Design the bottom member of a driverless stacker's frame. We need 1,000 a year.

Datum: floor, centre line, body's rear face (y = 0, forks toward +y).
- Each leg has two upright webs, x = 257 to 277 and 403 to 423. Its wheels push up with 5.2 kN at y = 580. The leg's top plate is at z = 66 to 72, and its floor starts at y = 150.
- The steered drive turns about (0, -215), sweeps a radius of 110 just above, and must slide out to the front.
- Castors swivel about (±240, -220) within a radius of 67.
- A scanner looks out at each front corner, its head at (±352, -268), z = 26 to 54. The steel shoe under it is welded to this plate's edge at y = -172.
- Two front props stand at x = ±138, y = -310 to -280.
- A ram's screw at (0, -74) is tightened from below.
- A guard is screwed to the rear face at x = ±72, z = 25 with M5. A switch bracket takes two M4 at (-157, -68) and (-157, -44).

The top face lies at z = 35, where the lowered carriage lands. Keep at least 10 mm off the floor.

The wheels' push makes 5.2 kN x 0.58 m = 3.0 kN m at the body's rear face, so this plate has to work as the lower flange of both legs. Two horns, 166 mm wide, run on under the legs to y = 150 and meet the leg floors there. With 44 mm between the middles of the flanges, the pull is 68 kN, or about 21 MPa in 20 mm plate.

The plate is laser-cut S355, which welds well to the webs, and its underside is 15 mm off the floor.

A 230 mm wide slot, with a round end about the steering axis, lets the drive out to the front. It leaves two tongues, 53 mm wide, that carry the props. The front corners are cut away 72 mm from each castor's axis, and outboard of that right back to y = -172, which clears the scanners' heads and leaves a straight edge for their shoes. A 28 mm slot behind the round end admits a socket to the ram's screw.

The M5 holes go into the rear edge, 12 mm deep, and the M4 holes into the top, 10 mm deep. All are drilled and tapped in a jig.

The part in CadQuery (millimetres):

```python
"""Base plate. Two horns run on under the legs, as their lower flanges; the front corners are open for castors and scanners. Its underside is z = 0 here, 15 mm above the floor."""

import math
import cadquery as cq

HALF = 425
FRONT = -340
SKIN = 2
INSIDE = HALF - SKIN
LEG_X = 340
LEG_INNER = 126
HORN_Y = 150
HEAVY = 20
BASE_INSET, BASE_SLOT, ACCESS_D = 28, 115, 28  # ACCESS_D: a socket reaches the ram's screw from below
POST_W = 45
BULK_Y = -127
MAST_X = LEG_X - LEG_INNER / 2 - HEAVY
GUARD_SCREW_X = 72
AXIS_Y = -215
CASTOR_X = 240
CASTOR_Y = -220
CASTOR_WELL = 144
CHEEK_X = 190
RAM_Y = -74
SENSOR_MID = 4
SENSOR_H = 8
ACTIVE_X = 18
LIMIT_GAP = 3
LOW_LIMIT_Y = -42
LIMIT_BOLTS = [(SENSOR_MID + x, -22) for x in (-12, 12)]  # in the foot of its bracket
PITCH = {3: 0.5, 4: 0.7, 5: 0.8, 6: 1, 8: 1.25, 10: 1.5, 12: 1.75}  # ISO 261
SIDES = (1, -1)


def tapped(d, depth):
    """A hole from z = 0 down to its drill's point; it runs on at its core size for three pitches."""
    end, r = depth + 3 * PITCH[d], (d - PITCH[d]) / 2
    tip = -end - r / math.tan(math.radians(59))
    return (
        cq.Workplane("XZ")
        .polyline([(0, 0), (d / 2, 0), (d / 2, -depth), (r, -depth), (r, -end), (0, tip)])
        .close()
        .revolve(360, (0, 0), (0, 1))
    )


# the lower switch: on this plate, facing a side plate of the carriage
LIMIT_FEET = [(LIMIT_GAP + SENSOR_H - CHEEK_X - z, LOW_LIMIT_Y - ACTIVE_X + x) for x, z in LIMIT_BOLTS]

edge, well, front = BULK_Y - POST_W, CASTOR_WELL / 2, FRONT + BASE_INSET
bevel = CASTOR_Y + well - edge
# a corner's third number rounds it
horn = [(MAST_X, 0, 8), (MAST_X, HORN_Y), (INSIDE, HORN_Y), (INSIDE, edge)]
pocket = [(CASTOR_X + well, edge, 10), (CASTOR_X + well - bevel, edge + bevel, 10), (CASTOR_X - well, edge + bevel, 60), (CASTOR_X - well, front, 8)]

# the right half, then its image on the left
plate = (
    cq.Workplane("XY")
    .polyline([(0, 0), *[corner[:2] for corner in horn + pocket], (0, front)])
    .close()
    .extrude(HEAVY)
)
for x, y, *radius in horn + pocket:
    if radius:
        plate = plate.edges(cq.selectors.NearestToPointSelector((x, y, HEAVY / 2))).fillet(radius[0])
plate = plate.mirror("YZ", union=True)

# the drive slides out to the front
drive = (
    cq.Workplane("XY")
    .moveTo(BASE_SLOT, FRONT)
    .lineTo(BASE_SLOT, AXIS_Y)
    .threePointArc((0, AXIS_Y + BASE_SLOT), (-BASE_SLOT, AXIS_Y))
    .lineTo(-BASE_SLOT, FRONT)
    .close()
    .extrude(HEAVY)
)
access = (
    cq.Workplane("XY", origin=(0, RAM_Y - ACCESS_D / 2, 0))
    .slot2D(2 * ACCESS_D, ACCESS_D, 90)
    .extrude(HEAVY)
)
plate = plate.cut(drive).cut(access)

guard_hole = tapped(5, 12).rotate((0, 0, 0), (1, 0, 0), -90)
for side in SIDES:
    plate = plate.cut(guard_hole.translate((side * GUARD_SCREW_X, 0, HEAVY / 2)))
for x, y in LIMIT_FEET:
    plate = plate.cut(tapped(4, 10).translate((x, y, HEAVY)))

result = plate
```
